A lift shaft in a mower swings on two pins, one through each frame rail, and 600 are needed a year. Measured inward from the rail's outer face, the rail is a 50 mm box tube with 12.1 mm holes in both walls, and the shaft's plain bush, 12 mm in bore, shows its flange at 52.2 mm and ends at 64.2 mm; the pin goes in from outside, must not work its way out under vibration, and takes up to 1200 N across the bush in wet grass.

The pin is turned in one piece from free-cutting steel bar, 11SMnPb30, and zinc plated against the wet. Its shank is 11.95 mm, which runs in the 12 mm bush and slips through the rail's holes.

An 18 mm head, 3 mm thick, stops it at the outer wall. On the inside there are only 2.2 mm between rail and bush, too little for a nut, but an E-clip of 1.1 mm fits. Its groove is 9 mm in diameter and 1.15 mm wide, and starts at 50.6 mm, so the pin has 0.6 mm of play for paint and tube tolerance. At 64 mm long, the pin fills the bush.

The groove is the weakest section. The load acts 7.6 mm from it, so 1200 N gives 127 MPa, which this steel stands. The tip has a 0.8 mm chamfer for entry, and keeps the centre hole that supports a slender pin in the lathe.

The part in FreeCAD (millimetres):

```python
"""Pivot pin."""

import math
import FreeCAD as App
import Part
from FreeCAD import Vector

EAR = 4
FRAME_X = 271
RAIL = 50
FORK_X = 10.5
EAR_GAP = 4.3
LIFT_TUBE_X = 217.8
BOSS_L = 24
PIVOT_D = 12
LINK_PIN_D = 10
ACTUATOR_PIN_D = 6.3
PIN_PLAY = 0.6  # along each pin, for tube, welding and coat
PINS = {"pivot": (PIVOT_D - 0.05, 18, RAIL + PIN_PLAY, 9, 1.15, 64),  # shank, head, grip, groove, its width, length; grooves to DIN 6799
        "stub": (PIVOT_D - 0.05, 17, FRAME_X - LIFT_TUBE_X + BOSS_L + 1 + PIN_PLAY, 9, 1.15, 83),
        "link": (LINK_PIN_D - 0.05, 15, 2 * (EAR_GAP + EAR) + PIN_PLAY, 8, 1.05, 21),
        "actuator": (ACTUATOR_PIN_D, 10, 2 * (FORK_X + EAR) + PIN_PLAY, 5, 0.75, 33)}
PIN_HEAD_T = 3
CENTRE_DEPTH = 2.5


def tan(degrees):
    return math.tan(math.radians(degrees))


def turned(points):
    """A solid of revolution about z through (radius, z) corners."""
    corners = [Vector(r, 0, z) for r, z in points]
    face = Part.Face(Part.makePolygon(corners + corners[:1]))
    solid = face.revolve(Vector(0, 0, 0), Vector(0, 0, 1), 360)
    if solid.Volume < 0:
        solid.reverse()
    return solid


def pin_shank(kind):
    """The corners of a pin from its head on z = 0 to its tip; an E-clip sits in the groove."""
    shank, _, grip, groove, slot, length = PINS[kind]
    r, centre = shank / 2, CENTRE_DEPTH if length > 3 * shank else 0  # slender pins keep their centre hole
    return [(r, 0), (r, -grip), (groove / 2, -grip), (groove / 2, -grip - slot), (r, -grip - slot), (r, 0.8 - length), (r - 0.8, -length), *[(centre * tan(30), -length)] * bool(centre), (0, centre - length)]


kind = "pivot"

head = PINS[kind][1] / 2

result = turned([(0, PIN_HEAD_T), (head, PIN_HEAD_T), (head, 0), *pin_shank(kind)])
Part.show(result)
```
